Please design the visible face of a robot, the plate that closes the recess in the front of its head. Twenty a year.

Datum: the middle between the eyes. The recess is 272 mm wide. At its floor it reaches from 92.5 above the datum to 88.7 below, with 2 mm corner radii, and its lower wall falls away outward. The floor is a ledge with 1 mm foam tape round an opening of 228 × 141 mm.

Two domed acrylic eye windows, 50 mm across, look through the plate at X = ±65. Each has a straight skirt of 3 mm below its dome, then a flange of 56 mm, which is bonded to the plate's back. The dome should begin at the plate's front.

It gets wiped by hand and dripped on; pushes on the head land on the shell around it. Air up to 40 °C.

The eye windows settle the material: in acrylic, the plate expands as they do, so warmth puts no strain on the bonds. They also settle the thickness. Their skirt is 3 mm long, so a 3 mm plate brings the foot of each dome level with its front.

The plate is 271 × 180 mm with 2 mm corners, which leaves about 0.5 mm to the recess at the sides and the top. It lies flat on the tape and needs no screws, which would show on the face and could start cracks in acrylic.

The eye holes are 50.4 mm across. That lets the windows in from behind with 0.2 mm all round, while the 56 mm flange still overlaps the plate by 2.8 mm for the bond.

It is cut by laser from grey sheet. The colour lies in the material, so wiping can't wear it off.

CAD program (build123d, mm):

```python
"""Face panel."""

import math
from build123d import *

FACE_TILT = 17
RECESS_W = 272
RECESS_H = 185
RECESS_DEEP = 15
FACE_T = 3
TAPE_T = 1
RECESS_FALL = 5  # the lower wall falls outward by so many degrees, so that no water stands against the panel
EYE_X = 65
EYE_D = 50


def both(*points):
    return [(i * x, y) for x, y in points for i in (-1, 1)]


CUT = Mode.SUBTRACT


def rod(d, z0, z1, mode=Mode.ADD):
    with Locations((0, 0, (z0 + z1) / 2)):
        Cylinder(d / 2, abs(z1 - z0), mode=mode)


def holes(places, d, z0, z1):
    with Locations(*places):
        rod(d, z0, z1, CUT)


def rounded(w, h, r, plane=Plane.XY):
    with BuildSketch(plane) as outline:
        RectangleRounded(w, h, r)
    return outline.sketch


FLOOR_AT = RECESS_DEEP + FACE_T + TAPE_T
RECESS_SLOPE = math.tan(math.radians(FACE_TILT + RECESS_FALL))
FACE_RISE = RECESS_SLOPE * FLOOR_AT / 2  # the lower wall climbs by so much from its middle to the recess's floor


def face_outline(inset, r, rise=FACE_RISE, z=0):
    return Pos(0, rise / 2, z) * rounded(RECESS_W - 2 * inset, RECESS_H - rise - 2 * inset, r)


with BuildPart() as panel:
    extrude(face_outline(0.5, 2), FACE_T)
    holes(both((EYE_X, 0)), EYE_D + 0.4, 0, FACE_T)

result = panel.part
```
